- One of two bars at shaft height in an alternator frame. The pair holds the stator core against turning; four other bars help to centre it.
- Datum: shaft axis and the bar's front end.
- The bar fills the 458 mm between the front ring and the bearing bracket's face.
- Core: 432 mm in diameter, pushed in from the front, to lie from 68 to 243 mm.
- Insulated winding links behind the core reach a radius of about 210 mm, between 268 and 329 mm.
- Outside: two layers of 3 mm sheet, whose outer skin is 255 mm from the axis. The outer layer must come off; it has bolt holes for M10 at 58, 171, 305 and 439 mm.
- Torque on the core: 530 N m, shared by both bars.
- 2,400 a year.

A flat of S235, 35 × 20 mm, is sawn to 458 mm and welded in on edge. Its outer face lies 249 mm from the axis, just under the two sheets.

The inner edge is bored with the frame. It starts at radius 218 mm and eases to 216 mm over the first 8 mm, which leads the core in. At 243 mm the bore stops and leaves a 2 mm step for the core to be pressed against. Behind the step the edge is relieved to radius 220 mm, about 10 mm clear of the winding links.

Two 10 mm holes go through the bar at 108 and 203 mm, for pins into the core. With four pins in the pair of bars, each takes 530 / 0.216 / 4 = 610 N.

The four M10 threads are 20 mm deep. Even at the relief, where 29 mm of bar is left, the drill does not break through. The 20 mm width leaves 5 mm of steel on each side of a thread.

The part in CadQuery (millimetres):

```python
"""Side bar."""

import cadquery as cq

PITCH = {3: 0.5, 4: 0.7, 5: 0.8, 6: 1, 8: 1.25, 10: 1.5, 16: 2}
HEX_Y = 255
SHELL_T = 3
RING_X, RING_T = 177, 20
FRAME_X = RING_X + RING_T
RING_BORE = 436
BRACKET_X = 655
BAR_H = 35
SIDE_BAR_W = 20
BAR_LEAD_IN = 8
SIDE_BAR_R = HEX_Y - 2 * SHELL_T - BAR_H
SHELL_BOLT_XS = (255, 368, 502, 636)
SHELL_TAP_DEPTH = 20
BAR_STOP_L, BAR_RELIEF_R, BAR_RELIEF_L = 10, 220, 86
PIN_XS = (305, 400)
PIN_D = 10
CORE_X = 265
CORE_L = 175
STATOR_D = 432
HEAD_RS = (154.5, 200)


def turned(profile):
    """Revolves corners (r, z) about z."""
    return cq.Workplane("XZ").polyline(profile).close().revolve(360, (0, 0, 0), (0, 1, 0))


def drill(body, places, d, depth):
    """Holes that go down from each place."""
    return body.pushPoints(places).hole(d, depth)


def tap_blind(body, places, d, depth):
    body = drill(body, places, d, depth)
    return drill(body, places, round(d - PITCH[d], 1), depth + 3 * PITCH[d])


BAR_SEAT = [(RING_BORE / 2, 0), (STATOR_D / 2, BAR_LEAD_IN), (STATOR_D / 2, CORE_X + CORE_L - FRAME_X)]
BAR_RELIEF = [(r, BAR_SEAT[-1][1] + BAR_STOP_L + z) for r, z in ((HEAD_RS[1], -BAR_LEAD_IN), (BAR_RELIEF_R, BAR_LEAD_IN), (BAR_RELIEF_R, BAR_RELIEF_L - BAR_LEAD_IN), (HEAD_RS[1], BAR_RELIEF_L + BAR_LEAD_IN))]


def landing_bar(r, w, h=BAR_H):
    """A flat bar on edge, bored in the welded frame."""
    return (
        cq.Workplane("XY", origin=(r, 0, 0))
        .box(h, w, BRACKET_X - FRAME_X, centered=(False, True, False))
        .cut(turned([(0, 0), *BAR_SEAT, (0, BAR_SEAT[-1][1])]))
        .cut(turned(BAR_RELIEF))
    )


def on_edge(xs):
    return [(0, x - FRAME_X) for x in xs]


part = landing_bar(SIDE_BAR_R, SIDE_BAR_W)
part = part.copyWorkplane(cq.Workplane("YZ", origin=(SIDE_BAR_R + BAR_H, 0, 0)))
part = tap_blind(part, on_edge(SHELL_BOLT_XS), 10, SHELL_TAP_DEPTH)
part = drill(part, on_edge(PIN_XS), PIN_D, BAR_H)

result = part
```
